The front of an indoor pallet carrier needs a light shell over its cables and speaker; x is from the centre plane, y is negative towards the front and z is from the ground. It follows a floor plate with its top at z = 31, which is 640 wide back from y = -625, narrows with 25° flanks and ends in a 230 mm radius at y = -750; at the back it meets the body at y = -605 and lies on a shelf at z = 167 with M5 threads at x = ±205 and ±275, y = -614. A scanner with its underside at z = 185 stands on four 8 mm spacers on a 74 circle about y = -680 and must not be shaken by the shell, which also carries three 19 mm switches, a 19 mm antenna and openings for the speaker at x = -52; 300 are needed a year, with little money for tools.

A large curved shell at 300 a year suits vacuum forming: one raised tool, where an injection mould would cost far more. The material is ABS, which forms easily and takes paint. The shell is 3 thick, but the sheet must start at 6: walls 139 high and about 1460 round the tool add 0.20 m² to the 0.21 m² in a frame of 740 x 290, so it thins to about half. It is blown into a bubble before the tool rises, so that it thins evenly. The first shell is measured on top of the hump, where a thickness of 4 would touch the scanner.

The walls lean in by 3° so that the shell leaves the tool, and its top edges are rounded. The bottom edge stops 1.5 above the floor plate.

The top lies level with the deck at z = 170, then rises in a hump to 184, just under the scanner, which hides the spacers. They pass through 11 mm holes with 1.5 of room all round, so a knock on the shell doesn't reach the scanner. A 25 mm hole between them takes its cable.

Four M5 screws hold the shell on the shelf. Holes for switches, antenna and speaker are drilled in a jig after trimming.

The part in CadQuery (millimetres):

```python
"""Nose."""

import math
import cadquery as cq

HALF_L = 605
DECK_Z = 170
SEAM = 1
BUTTON_D = 19
NOSE_X, NOSE_SHOULDER_Y, NOSE_FLANK, NOSE_R, NOSE_DRAFT, NOSE_T = 320, -625, 25, 230, 3, 3
NOSE_APEX_Y = NOSE_SHOULDER_Y - NOSE_X * math.tan(math.radians(NOSE_FLANK))
NOSE_CENTRE_Y = NOSE_APEX_Y + NOSE_R / math.cos(math.radians(NOSE_FLANK))
HUMP_X, HUMP_Y, HUMP_Z = 180, -611, 184
LIDAR_Y = -680
LIDAR_PCD = 74
START_BUTTON, MAIN_SWITCH, MODE_SWITCH, ANTENNA, GRILLE = (40, 77), (176, 133), (176, 99), (-190, 103), (-52, 74)
CLEARANCE = 25
PLATE = 6
FLOOR_Z = CLEARANCE + PLATE
NOSE_SCREWS = [(x, -614) for x in (-275, -205, 205, 275)]
LIDAR_SPACER_D = 8


def nose_plan(inset, x, rear, corner_r):
    """The nose seen from above: two flanks and a round tip."""
    tip = NOSE_APEX_Y + inset / math.cos(math.radians(NOSE_FLANK))
    shoulder = tip + x * math.tan(math.radians(NOSE_FLANK))
    return (
        cq.Sketch()
        .polygon([(0, tip), (x, shoulder), (x, rear), (-x, rear), (-x, shoulder), (0, tip)])
        .vertices("<Y")
        .fillet(NOSE_R - inset)
        .reset()
        .vertices("<X or >X")
        .fillet(corner_r)
        .reset()
    )


COVER_HOLE = 7  # leaves an M5 screw 1 of play all round


def nose_form(inset, rear=-560):
    """The solid nose, drafted for its forming tool, with the hump under the scanner."""
    body = (
        cq.Workplane("XY", origin=(0, 0, FLOOR_Z))
        .placeSketch(nose_plan(inset, NOSE_X - inset, rear, 22 - inset))
        .extrude(DECK_Z - inset - FLOOR_Z, taper=NOSE_DRAFT)
        .faces(">Z")
        .edges()
        .fillet(8 - inset)
    )
    hump = (
        cq.Workplane("XY", origin=(0, 0, DECK_Z - inset))
        .placeSketch(nose_plan(inset + 16, HUMP_X - inset, HUMP_Y - inset, 18 - inset))
        .extrude(HUMP_Z - DECK_Z, taper=8)
        .faces(">Z")
        .edges()
        .fillet(7 - inset)
    )
    return body.union(hump)


def on_nose(x, z):
    """The plane on the nose's front at about that x, with its z axis pointing out."""
    flank, draft = math.radians(NOSE_FLANK), math.radians(NOSE_DRAFT)
    if abs(x) < NOSE_R * math.sin(flank):
        a = math.asin(x / NOSE_R)
        y = NOSE_CENTRE_Y - NOSE_R * math.cos(a)
    else:
        a, y = math.copysign(flank, x), NOSE_APEX_Y + abs(x) * math.tan(flank)
    level = cq.Vector(math.sin(a), -math.cos(a), 0)
    out = level * math.cos(draft) + cq.Vector(0, 0, 1) * math.sin(draft)
    origin = cq.Vector(x, y, z) - level * ((z - FLOOR_Z) * math.tan(draft))
    return cq.Plane(origin, cq.Vector(math.cos(a), math.sin(a), 0), out)


NOSE_HOLES = ([(at, BUTTON_D + 0.5) for at in (START_BUTTON, MAIN_SWITCH, MODE_SWITCH, ANTENNA)]
              + [((GRILLE[0] + x, GRILLE[1]), 16) for x in (-22, 0, 22)])
LIDAR_CABLE_D = 25

# the room the nose takes up, ahead of the seam and above the floor
room = cq.Workplane("XY", origin=(0, -HALF_L - SEAM / 2 - 150, FLOOR_Z + 1.5)).box(
    800, 300, 300, centered=(True, True, False)
)
nose = nose_form(0).intersect(room).cut(nose_form(NOSE_T))

cover_holes = (
    cq.Workplane("XY", origin=(0, 0, DECK_Z))
    .pushPoints(NOSE_SCREWS)
    .circle(COVER_HOLE / 2)
    .extrude(-NOSE_T)
)
lidar = cq.Workplane("XY", origin=(0, LIDAR_Y, HUMP_Z))
spacer_holes = (
    lidar.polarArray(LIDAR_PCD / 2, 45, 360, 4)
    .circle((LIDAR_SPACER_D + 3) / 2)
    .extrude(-NOSE_T)
)
cable_hole = cq.Workplane("XY", origin=(0, LIDAR_Y, HUMP_Z)).circle(LIDAR_CABLE_D / 2).extrude(-NOSE_T)
nose = nose.cut(cover_holes).cut(spacer_holes).cut(cable_hole)

for at, d in NOSE_HOLES:
    nose = nose.cut(cq.Workplane(on_nose(*at)).circle(d / 2).extrude(2 * NOSE_T, both=True))

result = nose
```
